- Front shell of a robot's rigid leg, with a moulded knee and shin guard for looks. It covers a structural post.
- Measured in mm from the post's axis: y rearward, z from the floor.
- Post: 20 square, front face at y −10.
- Rear shell: meets this one at y −10. Half width there is 31 at the ankle, 40.5 at z 195, 37 at z 262, 36.5 at z 400 and 32 at the hip; the knee, a 52 mm drum at z 296, is 40.5. It has a rebate, 1.2 behind the skin and 2.2 deep, for a locating lip, at z 96.6 to 262.4 and 329.6 to 486.4.
- Screws: 3.5 mm, from the rear through the post at z 180, 340 and 460; tips reach y −32.5.
- Foot: top at z 93, flat forward to y −29.
- Torso: underside at z 490, reaching forward to y −43.
- Loads: knocks and a child's grip.
- One shape fits both legs; 4,000 a year.

A visible, curved shell in these numbers is an injection moulding. I use ABS with a 2.5 mm wall, drawn straight forward off the seam.

At the ankle the shell is 17 mm deep, so it ends at y −27, still on the flat of the foot. The shin guard starts above that. The hip stops 1.2 mm under the torso, at z 488.8. A gap of 0.2 mm would be too little for a 396 mm moulding that stands on the foot: over 20 K, ABS grows by 0.7 mm and the aluminium post by 0.2 mm, and the moulded length can vary by another 0.5 mm, so up to 1 mm of the gap can close. I ask the rear shell's designer to end that shell at z 488.8 too, so that the two stay level at the hip.

Three 7 mm bosses bear on the post's front face, so the screws clamp the leg to the post and not just shell to shell. For their first 13 mm the holes are wider than the screw, which then bites over the last 9 or 10 mm. A cross rib at each boss stiffens the shell.

A lip 2 mm high runs along the seam above and below the knee and drops into the rear shell's rebate, so the edges stay flush. The knee is a 52 mm drum with a band sunk by 1.2 mm and two pockets. All of it faces forward, so the mould needs no slides for it. Behind the band the inside comes 1.2 mm nearer the post, which keeps the wall at 2.5 mm. With a plain inside, only 1.3 mm would be left there, at the front of the knee, where knocks land. This step runs on 2.5 mm above and below the band, so that the wall isn't thin at the band's edges either.

The model, in CadQuery:

```python
"""Leg front."""

import math
import cadquery as cq

SIDES = (1, -1)  # the robot's left, then its right
WALL = 2.5
SHELL_DRAFT, BOSS_DRAFT = 1.5, 0.6
LAP_LAND, LAP_PLAY, LAP_HIGH = 1.2, 0.15, 2  # at a seam, one shell's lip stands in the other's rebate, behind this much of its wall
RIB = 1.1  # at its tip
SUNK = 1.2
ANKLE_Z = 93
LEG_SPLIT = -10
HIP_Z, HIP_GAP = 490, 1.2  # the torso's underside, and the room below it for the moulding to grow and vary
# height, half width, depth and fullness of each section
LEG = [(ANKLE_Z, 31, 17, 0.8), (130, 34, 22, 0.62), (165, 38, 26, 0.6), (195, 40.5, 29, 0.66), (228, 38, 32, 0.78),
       (262, 37, 35, 0.84), (300, 37.5, 39, 0.9), (400, 36.5, 38, 0.92), (HIP_Z - HIP_GAP, 32, 33, 0.92)]
SHIN = [(112, 15, 15, 0.7), (165, 23, 30.5, 0.75), (215, 30, 36.5, 0.85), (264, 33, 39.5, 0.88)]  # the guard on the front
KNEE_Z, KNEE_D, KNEE_HALF, KNEE_BAND = 296, 52, 40.5, (265, 292)
KNEE_POCKET, KNEE_POCKET_X, KNEE_POCKET_FLOOR = (9, 21), 22, 31
LEG_SCREWS = (180, 340, 460)
LEG_BOSS = 7
LEG_PILOT = 2.8
LEG_RELIEF = 13
LEG_LAPS = ((97, 262), (330, 486))


def slope(degrees):
    return math.tan(math.radians(degrees))


def arch(z, half, depth, full, foot):
    """A level section of the leg, from the parting plane to its front."""
    lean = min(slope(SHELL_DRAFT) * depth, 0.6 * half)
    side = (half - lean * full, -(foot + (depth - foot) * full))
    crown = ((half - lean) * full, -depth)
    return (
        cq.Workplane("XY", origin=(0, LEG_SPLIT, z))
        .moveTo(half, -foot)
        .bezier([side, crown, (0, -depth)], includeCurrent=True)
        .bezier([(-crown[0], crown[1]), (-side[0], side[1]), (-half, -foot)], includeCurrent=True)
        .close()
        .val()
    )


def even(rows, count):
    """Rows on curves that pass through the given ones and never overshoot them, closer together where the outline turns."""
    steps = [math.hypot(b[0] - a[0], max(abs(v - u) for u, v in zip(a[1:3], b[1:3]))) for a, b in zip(rows, rows[1:])]
    rates = [[(v - u) / h for u, v in zip(a, b)] for a, b, h in zip(rows, rows[1:], steps)]
    slopes = [rates[0], *([2 * p * q / (p + q) if p * q > 0 else 0 for p, q in zip(a, b)] for a, b in zip(rates, rates[1:])), rates[-1]]
    marks, out = [0], []
    for h in steps:
        marks.append(marks[-1] + h ** 0.7)
    for i in range(count):
        s = i * marks[-1] / (count - 1)
        k = min(sum(mark <= s for mark in marks), len(steps)) - 1
        t, h = (s - marks[k]) / (marks[k + 1] - marks[k]), steps[k]
        out.append([(1 + 2 * t) * (1 - t) ** 2 * a + t * (1 - t) ** 2 * h * p + t * t * (3 - 2 * t) * b + t * t * (t - 1) * h * q
                    for a, b, p, q in zip(rows[k], rows[k + 1], slopes[k], slopes[k + 1])])
    return out


def thinned(rows, wall):
    """The rows of the room inside: the sizes shrink by the wall, and by more where they slope."""
    near = [(rows[max(k - 1, 0)], rows[min(k + 1, len(rows) - 1)]) for k in range(len(rows))]
    return [[r[0], *(r[i] - wall * math.hypot(1, (b[i] - a[i]) / (b[0] - a[0])) for i in (1, 2)), r[3]] for r, (a, b) in zip(rows, near)]


def closing(row, radius):
    """Rows that close the upper end flat, with an edge of that radius."""
    z, half, depth, full = row
    out = []
    for turn in (90, 50, 12):
        angle = math.radians(turn)
        edge = radius * (1 - math.sin(angle))
        out.append([z - radius * (1 - math.cos(angle)), half - edge, depth - edge, full])
    return out


def half_body(rows, count, wall=0.0, end=0.0):
    """The solid under the arches. With wall: the room inside it, which runs 1 past the parting plane and past an open end.
    end: the edge radius that closes the upper end; 0 leaves it square and open."""
    rows = thinned(rows, wall)
    rows[0][0] -= bool(wall)
    if end:
        rows[-1][0] -= wall
        rows[-1:] = closing(rows[-1], end - wall)
    else:
        rows[-1][0] += bool(wall)
    return cq.Solid.makeLoft([arch(*r, -bool(wall)) for r in even(rows, count)])


def skin_between(rows, z0, z1, depth):
    """A short length of a body, its surface lowered by depth."""
    fine = even(rows, 200)
    sections = []
    for z in (z0, (z0 + z1) / 2, z1):
        r = min(fine, key=lambda row: abs(row[0] - z))
        sections.append(arch(z, r[1] - depth, r[2] - depth, r[3], -1))
    return cq.Solid.makeLoft(sections)


def pad(at, wide, long, high, draft=1.0, corner=0.0):
    """A drafted block that rises to the front from a point and narrows as it rises."""
    grow = -high * slope(draft)
    base = cq.Sketch().rect(wide, long)
    top = cq.Sketch().rect(wide + 2 * grow, long + 2 * grow)
    if corner:
        base = base.vertices().fillet(corner)
        top = top.vertices().fillet(corner + grow)
    return cq.Workplane("XZ", origin=at).placeSketch(base, top.moved(cq.Location(cq.Vector(0, 0, high)))).loft()


def rod(y, z, d, length, draft):
    """A round bar that runs to the front and grows along its way."""
    return cq.Solid.makeCone(d / 2, d / 2 + length * slope(draft), length, cq.Vector(0, y, z), cq.Vector(0, -1, 0))


def reach(body, z):
    """How far it is from the parting plane to the last face of a body, at the middle."""
    line = cq.Edge.makeLine(cq.Vector(0, LEG_SPLIT, z), cq.Vector(0, LEG_SPLIT - 100, z))
    return LEG_SPLIT - min(v.Y for v in line.intersect(body.val()).Vertices())


def leg_skin(wall=0.0):
    knee = (
        cq.Workplane("YZ", origin=(-KNEE_HALF, LEG_SPLIT, KNEE_Z))
        .circle(KNEE_D / 2 - wall)
        .extrude(2 * KNEE_HALF)
        .intersect(pad((0, LEG_SPLIT + bool(wall), KNEE_Z), 2 * (KNEE_HALF - wall) - 0.1, 2 * KNEE_D, KNEE_D, 3))
    )
    return (
        cq.Workplane(obj=half_body(LEG, 20, wall))
        .union(knee)
        .union(cq.Workplane(obj=half_body(SHIN, 12, wall, end=4)))
    )


def knee_pockets(wall=0.0):
    """The hollows at both ends of the knee's band; with wall, their backs."""
    return [
        pad((s * KNEE_POCKET_X, LEG_SPLIT - KNEE_POCKET_FLOOR + wall, sum(KNEE_BAND) / 2),
            *(size + 1.4 * wall for size in KNEE_POCKET), 12, -8, 2 + 0.7 * wall)
        for s in SIDES
    ]


def knee_band(wall=0.0):
    """What the knee's band takes off the front; with wall, its back, which runs on above and below it."""
    z0, z1 = KNEE_BAND[0] - wall, KNEE_BAND[1] + wall
    return (
        cq.Workplane("XY", origin=(0, LEG_SPLIT - 80, z0))
        .box(60, 60, z1 - z0, centered=(True, False, False))
        .cut(cq.Workplane(obj=skin_between(LEG, z0 - 2, z1 + 2, SUNK + wall)))
    )


def seam_lip():
    """The inner part of the shell's wall, which runs on past its parting plane."""
    outer, inner = leg_skin(LAP_LAND + LAP_PLAY).val(), leg_skin(WALL - 0.1).val()
    lips = []
    for z0, z1 in LEG_LAPS:
        zone = cq.Workplane("XZ", origin=(0, LEG_SPLIT, (z0 + z1) / 2)).rect(100, z1 - z0).val()
        rim = cq.Face.makeFromWires(zone).intersect(outer).cut(inner)
        lips += [cq.Solid.extrudeLinear(face, cq.Vector(0, LAP_HIGH, 0)) for face in rim.Faces()]
    return lips


room = leg_skin(WALL)

# The backs of the knee's hollows, the screw bosses and the ribs all end in the wall
added = [*knee_pockets(WALL), knee_band(WALL)]
bored = knee_pockets()
for z in LEG_SCREWS:
    deep = reach(room, z)
    added.append(cq.Workplane(obj=rod(LEG_SPLIT, z, LEG_BOSS, deep + 8, BOSS_DRAFT)))
    added.append(pad((0, LEG_SPLIT - LEG_RELIEF, z), 2 * KNEE_HALF + RIB, RIB, 30, -BOSS_DRAFT))
    # the pilot hole is wider for the length of the relief
    bored.append(cq.Workplane(obj=rod(LEG_SPLIT - LEG_RELIEF + 0.5, z, LEG_PILOT, deep - LEG_RELIEF + 0.9, -BOSS_DRAFT)))
    bored.append(cq.Workplane(obj=rod(LEG_SPLIT + 1, z, 1.5 * LEG_PILOT, LEG_RELIEF + 1, -BOSS_DRAFT)))

hollow = room
for feature in added:
    hollow = hollow.cut(feature)

front = leg_skin().cut(hollow)
for hole in bored:
    front = front.cut(hole)
for lip in seam_lip():
    front = front.union(cq.Workplane(obj=lip))
front = front.cut(knee_band())

result = front
```
